A pool cleaner's head is kept upright by a hollow float, made in two halves that close on a cradle. This is the right half.

- The cradle is a band 14 mm wide. Its egg-shaped opening is 71.4 by 31.3 mm at the middle plane, fattest 30 mm from the nose.
- The other half's lip comes through the opening and ends 5.2 mm to this side of the middle plane. It follows an outline of 71.0 by 30.9 mm and is 1.9 mm thick. The inner half of that thickness is cut back to 4 mm from the plane.
- The two halves join for good and stay watertight at 2.5 m depth, in chlorinated water and sun.
- Together they lift at least 0.4 N.
- A hand may pull on the float with 100 N.
- 50,000 a year.

The float has to stay dry for years, so I want a continuous joint without a gasket. ABS is stiff, moulds well and takes an ultrasonic weld. Plain ABS turns brittle in the sun, so it has to be a UV-stabilised grade. This half carries a tongue 0.9 mm thick that enters the other lip's step, with an energy director 0.4 mm high that melts into the step's floor. The seam lies about 3 mm below this dome's shoulder. The dome is almost upright near its rim, so the welding horn can press only higher up, as far as 23 mm from the seam at the crown. Stiff ABS carries the sound that far, but the horn must be shaped to the dome. The distance varies round the seam, so trial welds have to be checked for leaks.

The dome's rim overhangs the cradle's opening, so the closed float can't slip through. Its shoulder stands 0.15 mm off the band, so the weld closes before the shoulder touches. The dome reaches 27.5 mm from the middle plane with a wall of about 3.2 mm. With a matching left dome, the float displaces about 73 cm³ and weighs about 24 g. That leaves a lift of nearly 0.5 N. The open inside and drafted lip let the half leave a plain mould.

CAD program (CadQuery, mm):

```python
"""Float right."""

import math
import cadquery as cq

light_draft = 0.6
slip = 0.15  # a side, between small mouldings that are pushed together
weld_step, weld_play, weld_gap = 1.2, 0.05, 0.1  # the tongue's depth, its play a side, and what stays open at the outer step
director_h, director_w = 0.4, 0.5  # the energy director melts down by its height; the shoulders then still stand clear by slip
float_nose, float_tail = (-58, 141), (-98, 81)  # where they lie on the cleaner; only the distance between them counts here
float_half_h, float_fat = 16, 0.42  # fattest at this share of the length from the nose
float_crown = (33, 11, 27)  # its widest point: from the nose, below the middle line, to the side
band_half_w = 7
float_t = 2.6
float_rim = 0.6
float_seam, float_shoulder = 4, band_half_w + slip  # the seam lies to the right of the middle plane, about 3 below that dome's shoulder
float_length = math.dist(float_nose, float_tail)


def lean_in(depth):
    return depth * math.tan(math.radians(light_draft))


def loft(*sections):
    return cq.Workplane(obj=cq.Solid.makeLoft(list(sections)))


def weld_tongue(shape, outside, inside, seam):
    """The inner half of a lip, between these offsets of its outline, with the energy director under it. Its middle is still to be cut out."""
    side = (outside + inside) / 2 - weld_play
    crest = (side + inside) / 2
    director = loft(
        shape(seam, crest + director_w / 2), shape(seam - director_h, crest + 0.03)
    ).cut(loft(shape(seam, crest - director_w / 2), shape(seam - director_h, crest - 0.03)))
    step = cq.Solid.extrudeLinear(shape(seam, side), [], cq.Vector(0, 0, weld_step + weld_gap))
    return director.union(cq.Workplane(obj=step))


def egg(z=0, more=0):
    """The float's outline, nose at the origin: two half ellipses that meet where it is fattest."""
    fat = float_fat * float_length
    return (
        cq.Workplane("XY", origin=(0, 0, z))
        .moveTo(fat, float_half_h + more)
        .ellipseArc(fat + more, float_half_h + more, 90, 270)
        .ellipseArc(float_length - fat + more, float_half_h + more, -90, 90)
        .wire()
        .val()
    )


def dome(more):
    """The egg swelling out sideways from the face of the cradle, toward its crown."""
    x, y, top = float_crown
    rise = top - float_shoulder + more
    sections = []
    for angle in map(math.radians, (0, 18, 36, 52, 68, 82)):
        z = float_shoulder + rise * (0.6 * math.sin(angle) + 0.28 * angle)
        sections.append(
            egg(0, more)
            .translate(cq.Vector(-x, -y, 0))
            .scale(math.cos(angle))
            .translate(cq.Vector(x, y, z))
        )
    return loft(*sections)


def float_half():
    """Its lip passes through the cradle and is welded to the other half's, with a tongue."""
    outside, inside = -0.55, 0.15 - float_t
    seam = float_seam
    lip_end = seam + weld_step + weld_gap
    return (
        dome(float_rim)
        .union(loft(egg(lip_end, outside), egg(float_shoulder, outside + lean_in(float_shoulder - lip_end))))
        .union(weld_tongue(egg, outside, inside, seam))
        .cut(dome(-float_t))
        .cut(loft(egg(seam, inside), egg(float_shoulder, inside - lean_in(float_shoulder - seam))))
    )


result = float_half()
```
